- Closes a contactor's housing round its coil and magnet. Datum: the contactor's centre line (x, y) and the housing's top, 67 × 68 mm.
- Cover: its rim, 68 × 69 mm, lies 7 mm above the datum.
- Coil bobbin: 34.4 mm square, corner radius 5 mm; it must lift out forwards.
- Magnet legs with their rings: 17.3 mm wide in x, reaching y = ±28.
- Two M4 tie bolts at (15, 41) and (−15, −41), tightened from behind, pull on pillars of the housing. Nuts: 7 mm across flats.
- Two posts slide 5 mm through the frame's plane and need side guidance: up to 14.9 mm wide, y = ±36.7 to ±46.9.
- Two cover clips, 10 mm wide, stand at y = ±33 and hook under the frame as far as ±30.5, with about 18 N each.
- 240 V coil, cabinet at 40 °C. 3,000 a year.

Coil, magnet, posts, clips and bolts all pass through one 7 mm plate beside a warm 240 V winding. Bakelite insulates and keeps its shape in that warmth. Compression moulding forms every opening at once, with 0.6° of draft.

- **Window:** 34.9 mm square at the top, about 0.2 mm clear of the bobbin on each side. It centres the coil and lets it out forwards. Two extensions to y = ±28.4 pass the magnet's legs and rings.
- **Ears:** they reach y = ±47. The two that take the tie bolts stand on the housing's pillars, so tightening does not bend them. Hexagon pockets 3 mm deep hold the nuts from turning, with 4 mm of material beneath.
- **Notches:** each end is notched 15.6 mm wide between its ears. The notch guides a post with 0.3 to 0.5 mm a side, and leaves room for the clip.
- **Clip bars:** between notch and window remains a bar 3.8 mm wide for the clip's hook. Across its 18 mm span, 18 N gives 18 × 18/4/31 ≈ 2.6 MPa.

The model, in OpenSCAD:

```openscad
/*
Magnet frame. With the cover off and its leads unsoldered, the coil lifts out
through the window. The ears take the tie bolts and guide the yoke's posts.
Z counts from the contactor's foot: the datum, the housing's top, is at z = 74.5.
*/

$fn = 96;
eps = 0.01;

M4_FREE = 4.5;
DRAFT = 0.6;
TIE_BOLTS = [[15, 41], [-15, -41]];
CASE_X = 34;
CASE_Y = 34.5;
HOUSING_TOP = 74.5;
FRAME_TOP = 81.5;
CLIP_WALL = 32.2;
EAR_HALF = [20.5, 47];
STACK = 14;
STACK_PLAY = 0.15;
CORE_Y = 26.5;
CORE_LEG = 9;
RING_W = 1.5;
BOBBIN_HALF = 17.2;
BOBBIN_R = 5;
BOBBIN_SEAT = BOBBIN_HALF + 0.25;
NUT_HALF = 3.6;  // to a flat
NUT_DEPTH = 3;

function span(half, middle = 0) = [middle - half, middle + half];

// How far a drafted wall leans over a height.
function lean(height) = height * tan(DRAFT);

// A rectangular pad between the given limits, narrowing from z[0] to z[1], up or down.
module block(x, y, z, r = 0) {
    height = abs(z[1] - z[0]);
    sides = [x[1] - x[0], y[1] - y[0]];
    translate([(x[0] + x[1]) / 2, (y[0] + y[1]) / 2, z[0]])
        rotate([z[1] > z[0] ? 0 : 180, 0, 0])
            if (r > 0)
                hull()
                    for (i = [-1, 1], j = [-1, 1])
                        translate([i * (sides[0] / 2 - r), j * (sides[1] / 2 - r), 0])
                            cylinder(h = height, r1 = r, r2 = r - lean(height));
            else
                linear_extrude(height = height,
                               scale = [1 - 2 * lean(height) / sides[0],
                                        1 - 2 * lean(height) / sides[1]])
                    square(sides, center = true);
}

// A window through the frame, with the given limits at FRAME_TOP.
module pocket(x, y, r = 0) {
    grow = lean(eps);
    block(x + [-grow, grow], y + [-grow, grow],
          [FRAME_TOP + eps, HOUSING_TOP - eps], r > 0 ? r + grow : 0);
}

// Moulded holes that open at FRAME_TOP and narrow to d at HOUSING_TOP.
module cored(places, d) {
    height = FRAME_TOP - HOUSING_TOP;
    for (p = places)
        translate([p[0], p[1], HOUSING_TOP - eps])
            cylinder(h = height + 2 * eps,
                     d1 = d - 2 * lean(eps),
                     d2 = d + 2 * lean(height + eps));
}

// Hexagonal nut pockets in the top.
module nuts() {
    for (p = TIE_BOLTS)
        translate([p[0], p[1], FRAME_TOP - NUT_DEPTH])
            rotate([0, 0, 30])
                cylinder(h = NUT_DEPTH + eps,
                         r1 = (NUT_HALF - lean(NUT_DEPTH)) / cos(30),
                         r2 = (NUT_HALF + lean(eps)) / cos(30),
                         $fn = 6);
}

z = [HOUSING_TOP, FRAME_TOP];

difference() {
    union() {
        block(span(CASE_X), span(CASE_Y), z);
        block(span(EAR_HALF[0]), span(EAR_HALF[1]), z, r = 1.5);
    }
    pocket(span(BOBBIN_SEAT), span(BOBBIN_SEAT), r = BOBBIN_R);
    for (a = [0, 180])
        rotate([0, 0, a]) {
            pocket(span(STACK / 2 + STACK_PLAY + RING_W + 0.4), [CORE_LEG, CORE_Y + RING_W + 0.4]);
            pocket(span(7.8), [CLIP_WALL, EAR_HALF[1] + 1]);
        }
    nuts();
    cored(TIE_BOLTS, M4_FREE);
}
```
